- Turns the three contact arms of a 480 V switch together through 24 degrees, and insulates them from each other and from the steel mechanism.
- Datum: its axis, at the middle pole.
- Bearings: 12.5 mm slots, open at the top, in 4 mm barriers at 25 and 73 mm each side.
- Arms at 0 and ±50 mm: 3 mm copper, each on a 3 x 12 mm pin 24 mm out from the axis and 6 mm above it. Tips are 50 mm out and press with up to 10 N.
- Contact springs: 7 mm outside, 11 mm out, feet 4 mm below the axis.
- Crank: 2 mm steel, 89 to 91 mm from the middle, slid on from the end; its opening is 22.2 mm long with flats 8.1 mm apart.
- Mechanism frame: 8.2 mm hole, 98 to 100 mm from the middle.
- Air between phases: 25.4 mm.
- 3,000 a year, beside arcs.

Three phases ride on this bar, so it is insulating throughout: glass polyester, compression moulded, which does not melt beside an arc. The live pins of neighbouring poles end 38 mm apart, against 25.4 mm asked.

The bar is 12 mm thick. Closed, the arms twist it with 3 x 10 N x 50 mm = 1,500 N mm, or 16 x 1,500 / (π x 12³) = 4.4 MPa. A welded contact would add to that, which is to be tested.

Each pole has a cradle with a pocket for the spring and a 3.2 mm slot for the arm. The pin holes run crosswise to the mould's opening, so they are drilled afterwards in a jig and need no side cores.

A paddle 22 mm across with flats 8 mm apart takes the crank. The journal beyond it is 7.8 mm, slightly less than the flats, so the crank slides over it and the frame then supports the end.

Two 20 mm collars run just inside the middle barriers and keep the bar from moving endways.

The model, in CadQuery:

```python
"""Crossbar. Along y, as it lies when the tips touch. A cradle at each pole takes arm, pin and spring."""

import cadquery as cq

PLATE = 2
DRAFT = 0.6
PITCH = 50
POLES = (-PITCH, 0, PITCH)
BAR_D = 12
PADDLE_D = 22
BAR_FLATS = 8
JOURNAL = 7.8
ARM_T = 3
ARM_PIN = (24, 6)
CONTACT_SPRING_AT, CONTACT_SPRING = (11, -4), (7, 0.8, 12)  # outside, wire, fitted length
FRAME_Y = 98
GAP = 0.25
LAYER_4 = GAP + 3 * (PLATE + GAP)
PLAY = 0.2
drilled = True

r, shoulder = BAR_D / 2, FRAME_Y - LAYER_4 - PLATE - 1
collar = [(r, 19.4), (10, 19.6), (10, 22.5), (r, 22.7)]
paddle = [(r, 78), (PADDLE_D / 2, shoulder - 3), (PADDLE_D / 2, FRAME_Y - 2)]
profile = [
    (0, -78), (r, -77.7), *[(x, -y) for x, y in reversed(collar)], *collar, *paddle,
    (JOURNAL / 2, FRAME_Y - 1.8), (JOURNAL / 2, FRAME_Y + 4), (0, FRAME_Y + 4.2),
]
p = cq.Workplane("XY").polyline(profile).close().revolve(360, (0, 0, 0), (0, 1, 0))

# the paddle's flats
flat = (
    cq.Workplane("YZ")
    .polyline([(shoulder, BAR_FLATS / 2), (FRAME_Y, BAR_FLATS / 2), (FRAME_Y, PADDLE_D), (shoulder - 0.4, PADDLE_D)])
    .close()
    .extrude(PADDLE_D, both=True)
)
p = p.cut(flat).cut(flat.mirror("XY"))

cheek = (12.4 - ARM_T - PLAY) / 2
for y in POLES:
    for depth in (-7, 1):
        cradle = cq.Workplane("XY", origin=(33 / 2, y, 0)).rect(33, 13).extrude(depth, taper=1)
        p = p.union(cradle)
    cheeks = (
        cq.Workplane("XY", origin=(ARM_PIN[0], y, 1))
        .rarray(1, ARM_T + PLAY + cheek, 1, 2)
        .rect(12, cheek)
        .extrude(10, taper=DRAFT)
    )
    spring_seat = (
        cq.Workplane("XY", origin=(CONTACT_SPRING_AT[0], y, CONTACT_SPRING_AT[1]))
        .circle(CONTACT_SPRING[0] / 2 + 0.4)
        .extrude(6, taper=-2)
    )
    p = p.union(cheeks).cut(spring_seat)

if drilled:
    pin_hole = cq.Workplane("XZ").center(*ARM_PIN).circle(1.5).extrude(FRAME_Y, both=True)
    p = p.cut(pin_hole)

result = p
```
